Two of these stand upright, 52 mm apart, and make the backbone of a small rover. Everything is fixed with M3 screws. Positions are along the rover from its middle, then up from the floor; each occurs at both ends:

- lower links: ±39.0, 101.6
- upper links: ±45.5, 140
- shocks: ±40.9, 152.6
- deck spacers: ±23, 141
- skid plate: ±20, 72; its underside is at 68

The gearbox is wider than the gap. It sticks out through the right-hand frame from −10 to +14.5 mm along the rover, up to a height of 128 mm, and must come out downward with the frames left standing.

In a drop each shock pushes with an estimated 350 N, at 42 degrees from level. Its ball sits on an M3 stud, 10.5 mm outside the sheet. A conical sleeve round the stud, with a foot of 9 mm on the sheet, is clamped between the two by the ball's nut. On the inside the stud is screwed into a 6 mm spacer of 6061-T6, which joins the two frames. Four pieces a year.

All the fixings lie in one plane, so a flat sheet will do, and laser cutting needs no tooling for four pieces a year. The layout is the same fore and aft. I therefore make one symmetrical shape for both sides.

The gearbox has to leave downward, which rules out a closed window. I cut an arch 31 mm wide, open at the bottom, whose top is 140 mm above the floor. It clears the gearbox by 1 mm at its nearer side. The load then runs over the arch, where the plate rises to 161 mm.

The sheet is 6061-T6, 2.5 mm thick. A shock's 350 N on a 3 mm screw gives 350/(3 × 2.5) = 47 MPa of bearing pressure, far below yield. The ball's overhang is the harder load: it lies 11.75 mm from the middle of the sheet, which makes 350 × 11.75 = 4110 N mm. The spacer behind the hole can carry all of this. Less its M3 thread it has a section modulus of 19.9 mm³, so it sees 207 MPa, and yields at 276. The bare stud could not: at the sheet's face 350 × 10.5 = 3675 N mm on its core of 1.34 mm³ would make 2740 MPa. The sleeve's 9 mm foot takes that moment off it, as long as the nut is tight. The sheet must not be left to carry that moment alone, so the rover must not run without these spacers and sleeves. Ears of 5.5 mm radius surround the link and shock holes. The feet end flush with the skid plate, so they do not catch on stones. Three windows lighten the plate.

The part in build123d (millimetres):

```python
"""Side frame."""

from math import acos, asin, atan2, cos, degrees, dist, radians, sin, sqrt
from build123d import *

WHEELBASE = 330
TYRE_D = 127
AXLE_Z = TYRE_D / 2
CLEAR = {2: 2.4, 2.5: 2.9, 3: 3.4, 4: 4.3}
NUT = {2.5: (5, 2), 3: (5.5, 2.4), 4: (7, 3.2)}  # ISO 4032: across flats, height
BALL_W = 7
LUG_Y = 18.5
SERVO_Y = -4.5
BRIDGE_T = 7
WING_X = 37.5
WING_Z = 30
SHIN, SHIN_SLOPE, THIGH, THIGH_SLOPE = 52, 34, 65, 8  # the lower link's two legs
KNEE_LUG = 4
UPPER_LINK, UPPER_X, UPPER_Z = 132, 14, 140
SHOCK = 84
SHOCK_X = 39
SHOCK_TOP_Y = 41
FRAME_X, FRAME_T = 26, 2.5
BELLY = 68
SKID_T = 4
SKID_Y = 32
SKID_SCREW = (20, 72)
FRAME_EAR, FRAME_TOP = 5.5, 161
ARCH_W, ARCH_TOP, ARCH_ROUND = 31, 140, 2  # open below, so that the gearbox comes out with the skid plate
DECK_SPACER = (23, 141)


def polar(start, length, angle):
    return start[0] + length * cos(radians(angle)), start[1] + length * sin(radians(angle))


def bearing_to(a, b):
    return degrees(atan2(b[1] - a[1], b[0] - a[0]))


def in_frame(point):
    """(y, z) from the rear axle, as (y, z) from the frame's middle and the floor."""
    return WHEELBASE / 2 - point[0], AXLE_Z + point[1]


KNEE = polar((LUG_Y, 0), SHIN, SHIN_SLOPE)
LOWER_PIVOT = polar(KNEE, THIGH, THIGH_SLOPE)
SHOCK_FOOT = KNEE[0], KNEE[1] + KNEE_LUG
SHOCK_TOP = polar(SHOCK_FOOT, SHOCK, degrees(acos((WHEELBASE / 2 - SHOCK_TOP_Y - KNEE[0]) / SHOCK)))
FRAME_OUT = FRAME_X + FRAME_T
LINK_X = FRAME_OUT + NUT[3][1] + BALL_W / 2
LINK_SLOPE = bearing_to((LUG_Y, 0), LOWER_PIVOT)
SHOCK_RISE = dist(LOWER_PIVOT, SHOCK_TOP) * sin(radians(bearing_to(LOWER_PIVOT, SHOCK_TOP) - LINK_SLOPE))
LINK_LEAN = degrees(asin((SHOCK_X - LINK_X) / SHOCK_RISE))  # link and shock lean in from the shock's eye, 5 mm clear of the tyre at full lock
SHOCK_EYE = polar(SHOCK_TOP, SHOCK_RISE * (1 - cos(radians(LINK_LEAN))), LINK_SLOPE - 90)
BRIDGE_Y = SERVO_Y + BRIDGE_T / 2
WING_BALL_X = WING_X + BALL_W / 2
UPPER_PIVOT = BRIDGE_Y + sqrt(UPPER_LINK**2 - (WING_BALL_X - UPPER_X) ** 2 - (UPPER_Z - AXLE_Z - WING_Z) ** 2), UPPER_Z - AXLE_Z
SKID_TOP = BELLY + SKID_T


def lobed(lobes, plane):
    """An outline drawn tight round circles (x, y, radius), anticlockwise; a negative radius is a hollow."""
    ways = [bearing_to(a, b) - 90 + degrees(asin((a[2] - b[2]) / dist(a[:2], b[:2]))) for a, b in zip(lobes, lobes[1:] + lobes[:1])]
    with BuildSketch(plane) as outline:
        with BuildLine():
            for k, lobe in enumerate(lobes):
                come, go, after = ways[k - 1], ways[k], lobes[(k + 1) % len(lobes)]
                middle = come + ((go - come) % 360 if lobe[2] > 0 else -((come - go) % 360)) / 2
                ThreePointArc(*[polar(lobe, lobe[2], angle) for angle in (come, middle, go)])
                Line(polar(lobe, lobe[2], go), polar(after, after[2], go))
        make_face()
    return outline.sketch


FRAME_PIVOTS = [in_frame(point) for point in (LOWER_PIVOT, UPPER_PIVOT, SHOCK_EYE)]
FRAME_HOLES = [(side * y, z) for side in (1, -1) for y, z in (*FRAME_PIVOTS, DECK_SPACER, SKID_SCREW)]

lower, upper, shock = FRAME_PIVOTS
half = [(SKID_Y - 6, SKID_TOP, SKID_T), (*lower, FRAME_EAR), (lower[0] + 22, (lower[1] + upper[1]) / 2, -18), (*upper, FRAME_EAR), (*shock, FRAME_EAR)]
side_window = [(22.5, 85, 2.5), (23.5, 85, 2.5), (30, 102, 2.5), (34, 130, 3), (22.5, 130.5, 2.5)]
top_window = [(26, 150, 2), (0, 151, 4), (-26, 150, 2)]
with BuildPart() as frame:
    extrude(lobed([*half, (0, FRAME_TOP - 20, 20), *[(-y, z, r) for y, z, r in half[::-1]]], Plane.XY), FRAME_T)
    for window in (side_window, [(-y, z, r) for y, z, r in side_window[::-1]], top_window):
        extrude(lobed(window, Plane.XY), FRAME_T, mode=Mode.SUBTRACT)
    with BuildSketch():
        RectangleRounded(ARCH_W, ARCH_TOP, ARCH_ROUND, align=(Align.CENTER, Align.MIN))
        with Locations(*FRAME_HOLES):
            Circle(CLEAR[3] / 2)
    extrude(amount=FRAME_T, mode=Mode.SUBTRACT)
    fillet(frame.edges().filter_by(Axis.Z).sort_by_distance((0, BELLY, 0))[:2], ARCH_ROUND)

result = frame.part
```
